Inside a servo motor, two of the three phases need a rigid link from the socket to the start of the winding. Both links are identical, so the year's need is 10,000.

Each link joins two upright round conductors, both 1.8 mm across: a brass socket pin and a copper winding wire. Their centres are 20.2 mm apart. The wire stands 2.5 mm above the plastic face on which the link lies. Both joints are soldered with tin-silver.

The next phase's pin is 7.62 mm from this one, at mains voltage, and a plastic fence must fit between.

Current is 10.6 A continuously, 12.3 A at standstill and 70 A for a second. The link should never run hotter than the winding wire itself. Resin covers it afterwards.

The path is short, flat and straight, so a strip of copper does it: 1 mm thick, 5 mm wide, with round ends, pierced and blanked in one die. It is tinned so that the solder wets it at once.

The narrowest section is beside a hole: (5 − 1.9) × 1 = 3.1 mm². The winding wire has 2.5 mm², so the bar runs cooler than the wire at every current. At standstill it carries 12.3 / 3.1 = 4 A/mm².

The holes are 1.9 mm, 20.2 mm apart. That leaves 0.05 mm round each conductor for solder to creep in. At 1 mm thick, the bar lets the wire stand 1.5 mm above it for a good fillet.

A wider bar would carry more, but 5 mm leaves 2.6 mm to a like bar on the next pin, enough for the fence. The bar is symmetrical, so it can't be fitted the wrong way round.

CAD program (OpenSCAD, mm):

```openscad
// Phase bar. Leads U or W to the socket.

$fn = 96;

SLOTS = 12;
PHASES = 3;
FIRST_TOOTH = -30;
TAIL_R = 55.5;
START_ANGLE = 6;
BAR_T = 1;
BAR_W = 5;
BAR_HOLE = 1.9;
HEADER_R = 46.5;
HEADER_PITCH = 7.62;
eps = 0.01;

function turned(x, y, angle) =
    [x * cos(angle) - y * sin(angle), x * sin(angle) + y * cos(angle)];

TEETH = [for (k = [0 : PHASES - 1]) FIRST_TOOTH + 360 / SLOTS * k];  // where U, V and W start
STARTS = [for (tooth = TEETH) turned(TAIL_R, 0, tooth + START_ANGLE)];
HEADER_PINS = [for (k = [-1 : 1]) turned(HEADER_R, k * HEADER_PITCH, TEETH[1] + START_ANGLE)];

// From phase k's pin of the socket to the start of its winding.
function bar_span(k) = STARTS[k] - HEADER_PINS[k];

function bar_holes(k) = [for (side = [1, -1]) [side * norm(bar_span(k)) / 2, 0]];

module bar_outline(k) {
    hull()
        for (pos = bar_holes(k))
            translate(pos) circle(d = BAR_W);
}

module phase_bar(k) {
    difference() {
        linear_extrude(BAR_T) bar_outline(k);
        for (pos = bar_holes(k))
            translate([pos[0], pos[1], -eps])
                cylinder(d = BAR_HOLE, h = BAR_T + 2 * eps);
    }
}

phase_bar(0);
```
